The rod carries the force of an air cylinder's piston out to the load. Distances are from its outer tip, with the rod retracted.

- Load end: M18 × 1.5, 35 mm long with run-out; an 18 mm spanner must hold the rod behind it.
- Wiper lip at 43 mm, then a rod seal and a bush of 20.02 mm bore.
- Shoulder at 203 mm, for a sleeve, the piston and a second sleeve, each 19.5 mm thick at a 14 mm bore. An O-ring 14 × 1.5 seals on the rod at 223.5 mm.
- Then a 2.5 mm washer and an M12 × 1.25 nut 10.8 mm high.
- Cover floor at 277.5 mm.
- 3,117 N push, 2,803 N pull, 500 mm/s.
- The seal passes over the thread and flats once, at assembly.

An M18 thread inside a sliding seal leads to a 20 mm rod. It is C45 bar, turned at both ends, then ground and hard chromed to 20 f8 for the seal and bush.

The tail steps down to 13.97 mm. That leaves a shoulder of about 135 mm² against the sleeve, which carries the push at 23 MPa. The pull goes through the M12 thread at 30 MPa. The tail ends 1.5 mm beyond the nut and 1.2 mm short of the cover's floor.

Two flats, 17.8 mm apart, take the spanner. They end at 39 mm, and each runs out in a 20° ramp that ends at 41.9 mm, 1.1 mm ahead of the wiper. Within its tolerance the stroke can be 0.5 mm longer than drawn, which draws the rod in as much further; that still leaves 0.6 mm, so in use the lip rests on a full round. Flats 1 mm longer would let it rest 0.4 mm onto the ramps. The ramps and the cone behind the load thread also open the seal gently when the cover slides on.

The part in CadQuery (millimetres):

```python
"""Piston rod."""

import math
import cadquery as cq

STROKE = 125
TRAVEL = STROKE + 0.5  # the middle of the stroke's tolerance, +1/0
LEAD_ANGLE = 20  # of the ramps that a seal is pushed over
LEAD_TAN = math.tan(math.radians(LEAD_ANGLE))
COVER_T = 31
SPIGOT_H = 6.5
SPIGOT_Z = COVER_T + SPIGOT_H
PISTON_W = 22.5
PISTON_BORE = 14
DISH_DEPTH = 1.5
SLEEVE_L = 28.5
SLEEVE_RECESS = 9
BARREL_L = TRAVEL + PISTON_W + 2 * SPIGOT_H
BODY_L = BARREL_L + 2 * COVER_T
ROD_NOMINAL = 20
ROD_D = ROD_NOMINAL - 0.09  # 20 f8 once it is chromed
ROD_OUT = 58
ROD_THREAD = 18
ROD_END_L = 35
ROD_TIP_CHAMFER = 1.5
ROD_LEAD = 2
FLATS_AF, FLATS_Z, FLATS_L = 17.8, 33, 6  # for an 18 spanner
FLATS_BLEND = 4  # into the ramp that ends each flat
TAIL_D = PISTON_BORE - 0.03
TAIL_THREAD = 12
TAIL_THREAD_L = 17
TAIL_NUT_T = 10.8
TAIL_WASHER_T = 2.5
CENTRE_D = 3  # 60 degree centre hole in the tail
CENTRE_DEPTH = CENTRE_D / 2 / math.tan(math.radians(30))
PISTON_Y = BODY_L - SPIGOT_Z - PISTON_W
FRONT_SLEEVE_Y = PISTON_Y + DISH_DEPTH
REAR_SLEEVE_Y = PISTON_Y + PISTON_W - DISH_DEPTH
TAIL_WASHER_Y = REAR_SLEEVE_Y + SLEEVE_L - SLEEVE_RECESS
TAIL_NUT_Y = TAIL_WASHER_Y + TAIL_WASHER_T
ROD_SHOULDER_Z = ROD_OUT + FRONT_SLEEVE_Y - SLEEVE_L + SLEEVE_RECESS
ROD_L = ROD_OUT + TAIL_NUT_Y + TAIL_NUT_T + 1.5


def turned(outline):
    """Revolves an outline of (diameter, height) about the Z axis."""
    return (
        cq.Workplane("XZ")
        .polyline([(d / 2, z) for d, z in outline])
        .close()
        .revolve(360, (0, 0, 0), (0, 1, 0))
    )


step = ROD_L - TAIL_THREAD_L
rod = turned([(0, 0), (ROD_THREAD - 2 * ROD_TIP_CHAMFER, 0), (ROD_THREAD, ROD_TIP_CHAMFER), (ROD_THREAD, ROD_END_L),
              (ROD_D, ROD_END_L + ROD_LEAD), (ROD_D, ROD_SHOULDER_Z), (TAIL_D, ROD_SHOULDER_Z), (TAIL_D, step - ROD_LEAD),
              (TAIL_THREAD, step), (TAIL_THREAD, ROD_L - 1), (TAIL_THREAD - 2, ROD_L), (CENTRE_D, ROD_L), (0, ROD_L - CENTRE_DEPTH)])

# Spanner flats; each runs out in a ramp for the rod seal, ahead of the wiper
flat, ramp = FLATS_AF / 2, FLATS_Z + FLATS_L
flats = (
    cq.Workplane("XZ")
    .workplane(offset=-ROD_NOMINAL / 2)
    .polyline([(flat, FLATS_Z), (flat + 2, FLATS_Z), (flat + 2, ramp + 2 / LEAD_TAN), (flat, ramp)])
    .close()
    .extrude(ROD_NOMINAL)
    .edges(cq.selectors.NearestToPointSelector((flat, 0, ramp)))
    .fillet(FLATS_BLEND)
)
rod = rod.cut(flats).cut(flats.mirror("YZ"))

result = rod
```
